- Joins the piston of a hydraulic cylinder to its rod end, and slides through a guide bush and seals made for a 70 mm rod.
- Datum: the piston's shoulder; the rod end's shoulder is 509 mm away.
- Both neighbours have a stud: M42 × 2, 62 mm long overall, with a centring spigot 43.97 mm across and 12 mm long at its root.
- Load: up to 236 kN of push or pull. The rod end's joint is drawn up to 200 kN, and the rod must be held meanwhile.
- With the cylinder fully in, 20 mm of rod remain between the wiper's lip and the rod end. The lip must stay on the full diameter.
- Oil at 210 bar inside, hall dust outside.
- Eight a year.

Seals want a hard, smooth surface, so I start from ground bar of hardened shaft steel, 70 mm across, and hard-chrome it.

Each end has a socket 71 mm deep, which leaves 9 mm beyond the stud's tip. A 44 mm pilot, 13 mm deep, centres the spigot before the M42 × 2 thread takes the load. The shoulders then meet face to face.

To hold the rod while the joint is tightened, the outer end has two flats, 60 mm across. They lie on a neck 67 mm in diameter and 15 mm long, followed by a 4 mm taper. That is 19 mm in all, so the wiper's lip stops 1 mm short of it.

The flats also make the weakest section. At the end face, less the chamfers and the pilot's mouth, about 1,690 mm² remain. The joint's 200 kN plus a push of 236 kN give at most 258 MPa there.

CAD program (FreeCAD, mm):

```python
"""Lift rod."""

import FreeCAD as App
import Part
from FreeCAD import Vector

LIFT_STROKE = (215, 185)
ROD_SPARE, TAIL_SPARE = 21, 6  # rod and tail rod that still stand out at their stops, so that each wiper stays on the full diameter
EYE_H = 110
ROD_D = 70
HEAD_L = 125
PILOT_L = 10
PISTON_L = 50
CUSHION_L = 27
STUD_D, STUD_L = 42, 62
SPIGOT_D = 44
SPIGOT_L = 12
ROD_NECK_D, ROD_NECK_L, ROD_TAPER_L, ROD_FLATS = 67, 15, 4, 60  # the spanner flats stay outside the wiper
ROD_END_L = 40
SENSOR_PLATE_T = 19
SENSOR_SHELF = 60
TAIL_ROD_LOW = EYE_H + SENSOR_SHELF + SENSOR_PLATE_T + 2  # where the tail rod ends at the inner stop
ROD_SHOULDER = PISTON_L / 2 + CUSHION_L


class Stroke:
    """What follows along a cylinder from its stroke inward and outward, and from the length of its rod's eye."""

    def __init__(self, inward, outward, eye):
        self.inward = inward
        self.outward = outward
        self.eye = eye

    travel = property(lambda s: s.inward + s.outward)
    tail_rod_z = property(lambda s: TAIL_ROD_LOW + s.inward)
    rear_z = property(lambda s: s.tail_rod_z + s.outward + TAIL_SPARE + HEAD_L)
    barrel = property(lambda s: s.travel + PISTON_L)
    front_z = property(lambda s: s.rear_z + s.barrel - 2 * PILOT_L)
    piston_z = property(lambda s: s.rear_z - PILOT_L + PISTON_L / 2 + s.inward)
    length = property(lambda s: s.front_z + HEAD_L + ROD_SPARE + s.inward + ROD_END_L + s.eye)
    rod = property(lambda s: s.length - s.eye - ROD_END_L - s.piston_z - ROD_SHOULDER)


LIFT = Stroke(*LIFT_STROKE, EYE_H)


def corners(outline):
    """The (radius, z) points of an outline, with its chamfers."""
    points, out = [Vector(p[0] / 2, 0, p[1]) for p in outline], []
    for k, (given, p) in enumerate(zip(outline, points)):
        neighbours = (points[k - 1], points[(k + 1) % len(points)])
        out += [p + (q - p).normalize() * given[2] for q in neighbours] if len(given) > 2 else [p]
    return out


def half_section(outline):
    points = corners(outline)
    return Part.Face(Part.makePolygon(points + points[:1]))


SOCKET_L, SOCKET_PILOT_L = STUD_L + 9, SPIGOT_L + 1
SOCKET = [(STUD_D + 0.6, SOCKET_L), (STUD_D + 0.6, SOCKET_L - 6), (STUD_D, SOCKET_L - 6), (STUD_D, SOCKET_PILOT_L + 1),
          (SPIGOT_D, SOCKET_PILOT_L), (SPIGOT_D, 2), (SPIGOT_D + 1.4, 0)]  # from its floor to its mouth


def rod_shape(stroke):
    top, socket = stroke.rod, [(0, SOCKET_L), *SOCKET]
    neck = [(ROD_D, top - ROD_NECK_L - ROD_TAPER_L), (ROD_NECK_D, top - ROD_NECK_L), (ROD_NECK_D, top, 0.5)]
    return socket + [(ROD_D, 0, 1)] + neck + [(d, top - z) for d, z in socket[::-1]]


stroke = LIFT

part = half_section(rod_shape(stroke)).revolve(Vector(0, 0, 0), Vector(0, 0, 1), 360)
for x in (-ROD_D / 2, ROD_FLATS / 2):
    part = part.cut(Part.makeBox((ROD_D - ROD_FLATS) / 2, ROD_D, ROD_NECK_L,
                                 Vector(x, -ROD_D / 2, stroke.rod - ROD_NECK_L)))

result = part.removeSplitter()
Part.show(result)
```
